Lower of a spraying drone's two frame plates; 200 a year. Datum: centre, nose toward −y, mm. "Paired" means repeated half a turn round.
- Eight arm roots at 22.5°+n×45°: M5 at radii 240 and 288, 10 either side; 4 mm dowels at 246 and 292. Each pulls outward with 3.6 kN. Flanges start at radius 300.
- Packs, 216×138 over corner guards (body 208×130), drop through at ±463,0. Two 12.5 leads and a 5 data lead rise before each.
- Pack guides, M5: ±355,28 and ±571,28.
- Spacers, M4: ±120,±120; ±170,0; ±335,0; ±579,−28; ±20,±170.
- Wall rivets, 4 mm: ±392,±80.75; ±534,±80.75; radius 224, 54 either side, at 45°+n×90°.
- Tank hangers, M8: ±210.6,±87.3. Clinched board standoffs, 4.2: ±80,±80.
- Paired M4: meters 25,−18 and 25,−46 (clinch nuts, 5.4 holes); manifolds −88,−32 and −36,−32; brackets ±45,−266.
- Paired flatted M16 socket: 150,−112; flat 7.2 off axis, facing 60°.
- Grommets, 14 mm: radius 190 at each root; paired 95,−125; single −165,28. Radar plug, 10 mm: 0,266.

The roots' pull settles the sheet. 3.6 kN on two 4 mm dowels in 2 mm gives 3,600 / (2 x 4 x 2) = 225 MPa of bearing, which 7075-T6 takes. Its edge settles the corners. With 0.15 mm of play the outer dowel may bear first and alone. Corners cut back to radius 296 would leave only 1.9 mm of sheet outside its hole, and 3,600 / (2 x 1.9 x 2) = 474 MPa of shear is more than the sheet's 330 or so. So they run out to radius 299; the 4.9 mm left there takes the whole pull at 3,600 / (2 x 4.9 x 2) = 184 MPa. The part is flat and full of holes, so it is laser-cut and anodised. At about 87 HRB the sheet is too hard for common stainless clinch nuts and standoffs; both must be the hardened kind made for stainless sheet.

The outline is an octagon 562 mm across flats. Its corners are cut back to radius 299, 1 mm short of the root flanges. An ear on each side, 188 mm wide, runs out to x = 592 and surrounds the pack.

The pack's opening is 212 x 134 mm, with corner recesses that leave its guards 2.5 mm of play a side. Notches 110 mm wide, in front and behind, leave a 6 mm strip at each edge of the ear; the leads rise through the front one. The opening keeps small round pads under the guide posts.

Dowel holes are 4.15 mm, so the dowels set each arm's direction and the 5.3 mm screw holes only clamp. A 60 x 64 mm window at the root of each ear saves weight.

CAD program (CadQuery, mm):

```python
"""Lower plate."""

import math
import cadquery as cq

ARM_ANGLES = [22.5 + 45 * k for k in range(8)]
PLATE_T = 2
CLEAR = {3: 3.4, 4: 4.5, 5: 5.5, 6: 6.6, 8: 8.5, 10: 10.5, 12: 12.5}
ROOT_R = 300
ROOT_SCREW_R, ROOT_PITCH, ROOT_HOLE = 264, (48, 20), 5.3
ROOT_SCREWS = [(ROOT_SCREW_R + i * ROOT_PITCH[0] / 2, j * ROOT_PITCH[1] / 2) for i in (-1, 1) for j in (-1, 1)]
DOWEL_R = (246, 292)
DOWEL_HOLE = 4.15
HANGER_R = 228
PLATE_FLAT, PLATE_CORNER, PLATE_ROUND = 281, ROOT_R - 1, 6  # the corners keep 4.9 of sheet outside the outer dowels' holes
PACK_X = 463
PACK_SIZE = (208, 130, 324)
FOOT_GUARD = (22, 4)
BAY_PLAY, GUARD_PLAY = 4, 5
GUIDE_D = 18
GUIDE_AT = (PACK_SIZE[0] / 2 + 4, 28)
GUIDES = [(x + end, GUIDE_AT[1]) for x in (-PACK_X, PACK_X) for end in (-GUIDE_AT[0], GUIDE_AT[0])]
EAR = [(PLATE_FLAT - 5, 58), (298, 58), (348, 94), (592, 94)]
HOLDER = [(300, 52), (355, 91), (587, 91), (587, 71)]
HOLDER_T = 1.5
LIP_HOLE = 11
RIVET_HOLE = 4.2
TAB_X = (392, 534)
LEAD_NOTCH = (110, 176)
EAR_WINDOW = (293, 60, 64)
WINDOW_ROUND = 10
SHEAR_R = 235
SHEAR_FIX = 54
DECK_POSTS = [(i * x, y) for i in (-1, 1) for x, y in ((120, 120), (120, -120), (170, 0), (335, 0), (579, -28))]
TRAY_POSTS = [(i * 20, j * 170) for i in (-1, 1) for j in (-1, 1)]
SPACERS = DECK_POSTS + TRAY_POSTS
HOSE_R, METER_GROMMET, LEVEL_GROMMET = 190, (95, -125), (-165, 28)  # one lead in each, so that its plug passes
BELLY_SOCKET = (150, -112)
BELLY_THREAD = (16, 1.5, 9)
BELLY_FLAT = 7.2
BELLY_PLUG_TURN = 60
PORT_PLUG = (10, 14)
BOARD_SCREWS = [(i * 80, j * 80) for i in (-1, 1) for j in (-1, 1)]
METER_AT = (25, -32)
METER_SCREW = 14
MANIFOLD_AT = (-62, -32)
MANIFOLD_SCREW = 26
BRACKET_Y = 277
BRACKET_SCREWS = [(-45, 11), (45, 11)]


def sin(angle):
    return math.sin(math.radians(angle))


def cos(angle):
    return math.cos(math.radians(angle))


def turned(point, angle):
    """A point of the plan, turned about the centre."""
    x, y, *rest = point
    return (x * cos(angle) - y * sin(angle), x * sin(angle) + y * cos(angle), *rest)


def both(half):
    return (-half, half)


SIDE_ARMS = (0, 3, 4, 7)
HANGERS = [turned((HANGER_R, 0), ARM_ANGLES[k]) for k in SIDE_ARMS]


def octagon(flat, turn):
    """An octagon with its first corner at the given angle."""
    corners = [turned((flat / cos(22.5), 0), turn + 45 * k) for k in range(8)]
    return cq.Workplane("XY").polyline(corners).close().extrude(PLATE_T)


def plate_outline():
    """An octagon with an ear on each side, through which a pack hangs."""
    ear = [(x, -y) for x, y in EAR] + EAR[::-1]
    return (
        octagon(PLATE_FLAT, 22.5)
        .intersect(octagon(PLATE_CORNER, 0))
        .union(cq.Workplane("XY").polyline(ear).close().extrude(PLATE_T))
        .union(cq.Workplane("XY").polyline([(-x, -y) for x, y in ear]).close().extrude(PLATE_T))
        .edges("|Z")
        .fillet(PLATE_ROUND)
    )


def pair(points):
    return [turned(p, a) for a in (0, 180) for p in points]


def around(points):
    return [turned(p, a) for a in ARM_ANGLES for p in points]


def guard_places(size, proud):
    """The middles of a pack's four corner guards."""
    dx, dy = PACK_SIZE[0] + 2 * proud - size, PACK_SIZE[1] + 2 * proud - size
    return [(x, y) for x in both(dx / 2) for y in both(dy / 2)]


def flatted(d, flat):
    """A round with one flat, which keys a plug or socket."""
    h = math.sqrt((d / 2) ** 2 - flat**2)
    return cq.Workplane("XY").moveTo(flat, h).threePointArc((-d / 2, 0), (flat, -h)).close().extrude(PLATE_T)


def windows(points, width, height, rounding):
    return cq.Workplane("XY").pushPoints(points).rect(width, height).extrude(PLATE_T).edges("|Z").fillet(rounding)


STANDOFF_HOLE, CLINCH_HOLE, LEAD_BORE, GROMMET_HOLE = 4.2, 5.4, PORT_PLUG[0] + 2, 14
TAB_Y = HOLDER[2][1] + HOLDER_T / 2 - LIP_HOLE
HOLDER_BOLTS = pair([(x, y) for y in both(TAB_Y) for x in TAB_X])
WEB_BOLTS = [turned((SHEAR_R - LIP_HOLE, y), 45 + 90 * k) for k in range(4) for y in both(SHEAR_FIX)]
WALL_BOLTS = HOLDER_BOLTS + WEB_BOLTS
METER_BOLTS = pair([(METER_AT[0], METER_AT[1] + y) for y in both(METER_SCREW)])
MANIFOLD_BOLTS = pair([(MANIFOLD_AT[0] + x, MANIFOLD_AT[1]) for x in both(MANIFOLD_SCREW)])
TERRAIN_Y = BRACKET_Y - BRACKET_SCREWS[0][1]
GROMMETS = [turned((HOSE_R, 0), a) for a in ARM_ANGLES] + pair([METER_GROMMET]) + [LEVEL_GROMMET]

brackets = pair([(x, y - BRACKET_Y) for x, y in BRACKET_SCREWS])
bores = [
    (around(ROOT_SCREWS), ROOT_HOLE),
    (SPACERS, CLEAR[4]),
    (MANIFOLD_BOLTS + brackets, CLEAR[4]),
    (METER_BOLTS, CLINCH_HOLE),
    (HANGERS, CLEAR[8]),
    (BOARD_SCREWS, STANDOFF_HOLE),
    ([(0, TERRAIN_Y)], LEAD_BORE),
    (GROMMETS, GROMMET_HOLE),
    (around([(r, 0) for r in DOWEL_R]), DOWEL_HOLE),
    (WALL_BOLTS, RIVET_HOLE),
    (GUIDES, CLEAR[5]),
]

packs = [(x, 0) for x in both(PACK_X)]
guards = [(x + dx, dy) for x, _ in packs for dx, dy in guard_places(*FOOT_GUARD)]
guard_size = FOOT_GUARD[0] + GUARD_PLAY
socket = (
    flatted(BELLY_THREAD[0] + 0.3, BELLY_FLAT + 0.15)
    .rotate((0, 0, 0), (0, 0, 1), BELLY_PLUG_TURN)
    .translate((*BELLY_SOCKET, 0))
)

plate = (
    plate_outline()
    .cut(cq.Workplane("XY").pushPoints(packs).rect(PACK_SIZE[0] + BAY_PLAY, PACK_SIZE[1] + BAY_PLAY).extrude(PLATE_T))
    .cut(windows(guards, guard_size, guard_size, 3))
    .cut(windows(packs, *LEAD_NOTCH, 5))
    .cut(windows([(x, 0) for x in both(EAR_WINDOW[0])], *EAR_WINDOW[1:], WINDOW_ROUND))
    .union(cq.Workplane("XY").pushPoints(GUIDES).circle(GUIDE_D / 2 - 1.5).extrude(PLATE_T))
    .cut(socket)
    .cut(socket.rotate((0, 0, 0), (0, 0, 1), 180))
)
for points, d in bores:
    plate = plate.cut(cq.Workplane("XY").pushPoints(points).circle(d / 2).extrude(PLATE_T))

result = plate
```
